A rotary table divides circles by dropping a crank's pin into a drilled index plate. This part holds the plate still round the turning crank shaft. Distances are from the front of the dial behind it.

- Shaft: 17.96 mm, running in a bought sintered bush 18 × 24 × 28 mm.
- Index plate: 8 mm thick, 40 mm bore, from 16 to 24 mm. Four M5 countersunk screws at radius 29 mm; blind holes on both faces from radius 51 mm outward.
- Two sector arms, 5.5 mm together, turn on the same 40 mm diameter in front of the plate. A wave washer squeezed to 1.2 mm and a 1.75 mm circlip, size 40, hold them.
- Crank: its back is at 36 mm.
- Stay: a fixed 18 mm wide bar, seated 64 mm from the axis, with an M5 screw at 5.6 mm. It resists 10.6 Nm.
- Coolant mist. 120 a year.

Plate, arms and bush all need one common axis, so I turn the carrier in one piece from C45 and satin chrome it against coolant.

A 137 mm flange reaches out to the stay. An 18.08 mm slot in its rim, 4.5 mm deep, takes the bar, and the slot's sides carry 10.6 Nm / 0.066 m = 160 N. The M5 screw only has to clamp.

The plate sits on a 90 mm step. That is wide enough to back up the screws at radius 29 mm, but ends inside the innermost hole circle, so a raised hole edge can't tilt the plate.

In front, a 39.96 mm hub centres the plate and lets the arms turn. Its circlip groove is 1.85 mm wide and placed to squeeze the wave washer to 1.2 mm, which gives the arms their friction.

The 24 mm bore runs right through, for the pressed bush. The carrier starts 0.3 mm from the dial and ends 0.3 mm from the crank, so neither rubs.

CAD program (CadQuery, mm):

```python
"""Plate carrier. z runs along the shaft toward the crank; the front of the dial is at z = 279."""

import cadquery as cq

PITCH = {3: 0.5, 5: 0.8, 6: 1, 8: 1.25, 10: 1.5, 12: 1.75, 16: 2, 20: 2.5}  # ISO 261, coarse
PLAY = 0.04


def stepped(z, *steps, edge=0.5):
    """A turned outside as (r, z), from z through steps of (diameter, end); corners that face an end are chamfered."""
    points = []
    for k, (d, end) in enumerate(steps):
        r = d / 2
        points += [(r - edge, z), (r, z + edge)] if all(d > s[0] for s in steps[:k]) else [(r, z)]
        points += [(r, end - edge), (r - edge, end)] if all(d > s[0] for s in steps[k + 1:]) else [(r, end)]
        z = end
    return points


def bored(z, d, end, edge=0.5):
    """A turned bore as (r, z), from z to end, with chamfered mouths."""
    r = d / 2
    return [(r + edge, z), (r, z + edge), (r, end - edge), (r + edge, end)]


SLEEVE_END = 256
BOSS_Y = 228
CRANK_Y = 315
DIAL_D = 138
DIAL_Y = (SLEEVE_END + 0.3, 279)
DIAL_GAP = 0.3
PLATE_Y = 295
PLATE_T = 8
PLATE_HUB_D = 40
PLATE_SCREW_R = 29
ARM_Y = PLATE_Y + PLATE_T
ARM_TS = (4, 1.5)
WAVE_Y, CLIP_T, CLIP_GROOVE_D = ARM_Y + sum(ARM_TS), 1.75, 37.5  # DIN 471 size 40
CLIP_Y = WAVE_Y + 1.2  # the wave washer is squeezed to this
STAY_FLAT = 64
STAY_W = 18
STAY_SPAN = (238, 290)
STAY_SCREW_YS = (244, 284.6)
CARRIER_Y, CARRIER_BUSH_D = DIAL_Y[1] + DIAL_GAP, 24
CARRIER = stepped(
    CARRIER_Y,
    (DIAL_D - 1, STAY_SPAN[1]),
    (90, PLATE_Y),
    (PLATE_HUB_D - PLAY, CLIP_Y - 0.1),
    (CLIP_GROOVE_D, CLIP_Y + CLIP_T),
    (PLATE_HUB_D - PLAY, CRANK_Y - 0.3),
)
CARRIER_BORE = bored(CARRIER_Y, CARRIER_BUSH_D, CRANK_Y - 0.3)
SCREW_D = 5
STAY_SCREW_DEPTH = 12

carrier = (
    cq.Workplane("XZ")
    .polyline(CARRIER + CARRIER_BORE[::-1])
    .close()
    .revolve(360, (0, 0), (0, 1))
)

stay_slot = cq.Workplane("XY", origin=(0, -DIAL_D, BOSS_Y)).box(
    STAY_W + 2 * PLAY, DIAL_D - STAY_FLAT, PLATE_Y - BOSS_Y, centered=(True, False, False)
)

# Plate screws
plate_screws = (
    cq.Workplane("XY", origin=(0, 0, CARRIER_Y))
    .polarArray(PLATE_SCREW_R, 45, 360, 4)
    .circle(SCREW_D / 2)
    .extrude(PLATE_Y - CARRIER_Y)
)

# Stay screw: the thread, and its tapping drill beyond
pitch = PITCH[SCREW_D]
stay_face = cq.Workplane("XZ", origin=(0, -STAY_FLAT, STAY_SCREW_YS[1]))
stay_thread = stay_face.circle(SCREW_D / 2).extrude(-STAY_SCREW_DEPTH, combine=False)
stay_drill = stay_face.circle((SCREW_D - pitch) / 2).extrude(-(STAY_SCREW_DEPTH + 3 * pitch), combine=False)

result = carrier.cut(stay_slot).cut(plate_screws).cut(stay_thread).cut(stay_drill)
```
